In a fighting robot's arm, a twist servo turns the elbow's fork. Your part is the bridge of that fork: two a year.

Datum is the twist axis at the face of the servo's horn. The horn is 18 mm across, with eight M2 threads 3.6 mm deep on a 13 mm circle and a 5.7 mm screw head proud in its middle. A plastic thrust ring, 35 mm across, runs against the same face of your part. Two upright cheeks, 1.52 mm thick, stand with their inner faces 20.5 mm to either side of the axis. Each has an open notch for a 10 mm wide tab and 2.2 mm holes 10.5 mm to each side of it.

The elbow axis runs from cheek to cheek, 19 mm from the horn's face. A servo turns about it, and its rounded nose reaches out to 14.8 mm, so at most 4.2 mm is left under your part's horn face. The worst load is 13 N along the elbow axis, 122 mm beyond it.

The 4.2 mm between horn face and servo nose has to hold the plate and its screw heads. I use 3.04 mm 6061-T6 and sink four M2 heads into its outer face, which leaves 1.2 mm of air. A 6 mm countersunk screw then reaches 2.96 mm into the 3.6 mm horn.

The load tilts the fork with 13 x 0.141 = 1.8 N m. Over cheeks about 42.5 mm apart that is 43 N up on one and down on the other. Bending at the horn's edge comes to about 11 MPa, so strength doesn't set the thickness. The edge threads do: M2 in 3.04 mm leaves 0.5 mm of wall, and 1.52 mm sheet couldn't hold them at all.

The plate is laser-cut, 31 x 41 mm, with a 10 mm tab at each end. Two screws beside each tab hold the cheeks on. The notches are open toward the horn, so a tab carries only the cheek that is pushed that way. The cheek that is pulled away hangs on its two screws, with 22 N on each, or about 10 MPa of shear in an M2, which they bear easily. A 7 mm hole clears the horn's centre screw.

CAD program (CadQuery, mm):

```python
"""Elbow base, drawn outer face up: z = 0 is the horn's face, and z runs toward the elbow."""

import math
import cadquery as cq

THIN = 1.52
THICK = 3.04
CLEAR = {2: 2.2, 2.5: 2.7, 3: 3.2}
PITCH = {2: 0.4, 2.5: 0.45, 3: 0.5}
SINK = 4.5  # seat of an ISO 10642 M2 head
EDGE_THREAD = 5.2  # M2 threads in the edges of thick plates leave 0.5 of wall, so they are tapped in a jig
TAB = 10
CORNER = 1
SERVO_H = 32
HORN_RISE = 4.5
HORN_PCD = 13
HEAD_CLEAR = 7
HORN_FACE = SERVO_H / 2 + HORN_RISE
ELBOW_W = 31
ELBOW_SCREW_Y = 10.5


def drilled_depth(d, thread):
    return thread + 2 * PITCH[d]


def blind_thread(d, thread):
    """What the tap and its drill take away, from y = 0 down."""
    core, depth = (d - PITCH[d]) / 2, drilled_depth(d, thread)
    return (
        cq.Workplane("XY")
        .polyline([
            (0, 0),
            (0, -depth - core / math.tan(math.radians(59))),
            (core, -depth),
            (core, -thread),
            (d / 2, -thread),
            (d / 2, 0),
        ])
        .close()
        .revolve(360, (0, 0), (0, 1))
    )


def make_elbow_base():
    tabs = cq.Workplane("XY").rect(TAB, 2 * (HORN_FACE + THIN)).extrude(THICK)
    plate = (
        cq.Workplane("XY")
        .rect(ELBOW_W, 2 * HORN_FACE)
        .extrude(THICK)
        .edges("|Z")
        .fillet(CORNER / 2)
        .union(tabs)
        .faces(">Z")
        .workplane(origin=(0, 0, THICK))
        .hole(HEAD_CLEAR)
    )
    plate = (
        plate.faces(">Z")
        .workplane(origin=(0, 0, THICK))
        .polarArray(HORN_PCD / 2, 45, 360, 4)
        .cskHole(CLEAR[2], SINK, 90)
    )
    for s in (1, -1):
        thread = blind_thread(2, EDGE_THREAD).translate((s * ELBOW_SCREW_Y, HORN_FACE, THICK / 2))
        plate = plate.cut(thread).cut(thread.mirror("XZ"))
    return plate


result = make_elbow_base()
```
